Two of these close the axle bearings of a small push-along toy, 60,000 a year in all. The lower half of each bearing is an open saddle in the case; this part is the upper half.

Datum: the axle line, at the middle of the bearing. The axle is a 4 mm zinc-plated wire that turns both ways at up to 200 rpm, and runs dry. Fore and aft of it, 8.5 mm away, stand two round bosses, 6.2 mm across, with tops 2.0 mm above the axle line. Each has a 2.3 mm pilot hole for a 2.9 × 13 screw. The wheel's hub turns 5.1 mm outboard of the datum and must not rub in normal running.

When someone leans on the toy, the axle pushes up with as much as 150 N.

Dry running against steel points to acetal, which also moulds well at this size. The bearing is a half bore of 4.3 mm, giving the wire 0.3 mm of clearance.

The upward load goes through the middle, so the cap is arched there to a 5.5 mm radius, which leaves 3.35 mm of plastic over the wire. Under the screw heads it is flat and 2.2 mm thick.

Two cups, 6.4 mm across and 2 mm deep, sit over the bosses. They locate the cap, so the screws only have to hold it down. At 9.4 mm wide it ends 0.4 mm short of the wheel's hub and limits the axle's side play. Bearing and cups all open downward, so the mould needs no slides.

The model, in OpenSCAD:

```openscad
// Axle cap.

$fn = 96;

DRAFT = 1;
LEAD_IN = 0.4;
CLEAR_D = 3.3;
SEAT_T = 2.2;  // plastic under each screw head
CUP_D = 6.4;
WIRE_D = 4;
SADDLE_D = WIRE_D + 0.3;
CAP_PITCH = 17;
CAP_W = 9.4;
CAP_CUP_H = 2;
CAP_ARCH_R = 5.5;
eps = 0.01;

// The cone that chamfers a hole of diameter d whose mouth is at z = 0 and which runs up.
module lead_in(d, size = LEAD_IN) {
    translate([0, 0, -eps])
        cylinder(h = 2 * size + eps, r1 = d / 2 + size + eps, r2 = d / 2 - size);
}

// The hollow in a cap that sits on a boss, with the hole for its screw.
module cup(depth) {
    mouth_d = CUP_D + 2 * depth * tan(DRAFT);
    cylinder(h = depth, d1 = mouth_d, d2 = CUP_D);
    cylinder(h = depth + SEAT_T + eps, d = CLEAR_D);
    lead_in(mouth_d - 0.2);
}

// A slot along y whose walls lean in by the draft.
module body(h) {
    hull()
        for (side = [-1, 1])
            translate([0, side * (CAP_PITCH + 1) / 2, 0])
                cylinder(h = h, r1 = CAP_W / 2, r2 = CAP_W / 2 - h * tan(DRAFT));
}

difference() {
    intersection() {
        body(CAP_ARCH_R + 1);
        // flat under the screws, arched over the journal
        rotate([90, 0, 90])
            linear_extrude(2 * CAP_W, center = true) {
                square([2 * CAP_PITCH, 2 * (CAP_CUP_H + SEAT_T)], center = true);
                circle(CAP_ARCH_R);
            }
    }
    for (side = [-1, 1])
        translate([0, side * CAP_PITCH / 2, 0])
            cup(CAP_CUP_H);
    rotate([0, 90, 0])
        cylinder(h = CAP_W + 1, d = SADDLE_D, center = true);
}
```
